In the cutting head of a 1200 W fibre laser, a sliding cell holds the focusing lens and moves it ±3 mm along the beam. It runs in a 26 mm bore of an anodised aluminium body, between a ledge and the next lens cell 35 mm above it; a dial pin of 3 mm diameter enters from the front, reaches to 10.5 mm from the beam's axis and swings on a 3 mm radius about a point 21 mm above the ledge. The lens is 20 mm across with a 2 mm edge and a curved upper face 16.8 mm wide; in mid position the top of its edge lies 10 mm below the dial's axis, and a ring M22 x 0.75, 5 mm long, secures it from below. The space is clean and takes no oil, and the yearly number is 300.

The lens must travel without tilting, so the cell is a close-fitting piston: 25.95 mm in the 26 mm bore, and 26 mm long. With ±3 mm of travel it still stays 1 mm off the ledge and 2 mm off the upper cell.

I turn it from brass C360, which slides dry on anodised aluminium and cuts cleanly. Outside, lens seat and thread are made in one chucking, so the lens is centred on the surface that guides it.

The pin runs in a groove 3.1 mm wide, which leaves 0.1 mm of lost motion. The groove goes all round: the pin can swing sideways as it lifts, and the tube needs no angular position. Its floor is 20.5 mm across, 0.25 mm beyond the pin's tip, and leaves 1.75 mm of wall.

The 17 mm bore clears the lens's curved face and still bears on its rim. A relief behind the thread lets the ring reach the glass.

The part in OpenSCAD (millimetres):

```openscad
// Focus tube. z = 0 is its lower end, which lies 4 above the ledge in mid position.
// FOCUS_Z and DIAL_Z are the heights of that end and of the dial's axis above the nozzle's tip.

$fn = 96;
eps = 0.01;

function both(half, mid = 0) = [mid - half, mid + half];

BEVEL = 0.5;
LENS_D = 20;
LENS_PLAY = 0.1;
TUBE_D = 26;
TUBE_PLAY = 0.05;
TUBE_BORE = 17;
LENS_THREAD = 22;
LENS_RELIEF_D = 22.2;
LENS_RELIEF = [3.5, 5.5];
LENS_SEAT = 7;
FOCUS_Z = 122;
FOCUS_L = 26;
DIAL_Z = 139;
FOCUS_GROOVE_D = 20.5;
FOCUS_GROOVE = both(1.55, DIAL_Z - FOCUS_Z);

// A cylinder about z, over span (from and to).
module rod(d, span) {
    translate([0, 0, span[0]])
        cylinder(d = d, h = span[1] - span[0]);
}

// A groove about z, from the diameter of its floor to that of its rim.
module groove(floor_d, flanks, rim_d) {
    difference() {
        rod(rim_d, flanks);
        rod(floor_d, [flanks[0] - eps, flanks[1] + eps]);
    }
}

// The lens goes in from below, under a ring M22 x 0.75.
module lens_tube(d, length) {
    difference() {
        rotate_extrude()
            polygon([
                [0, 0],
                [d / 2 - BEVEL, 0],
                [d / 2, 2 * BEVEL],
                [d / 2, length],
                [0, length]
            ]);
        rod(TUBE_BORE, [-eps, length + eps]);
        rod(LENS_D + LENS_PLAY, [-eps, LENS_SEAT]);
        rod(LENS_THREAD, [-eps, LENS_RELIEF[0] + eps]);
        rod(LENS_RELIEF_D, LENS_RELIEF);
    }
}

difference() {
    lens_tube(TUBE_D - TUBE_PLAY, FOCUS_L);
    groove(FOCUS_GROOVE_D, FOCUS_GROOVE, TUBE_D + 1);  // the dial's pin runs in here
}
```
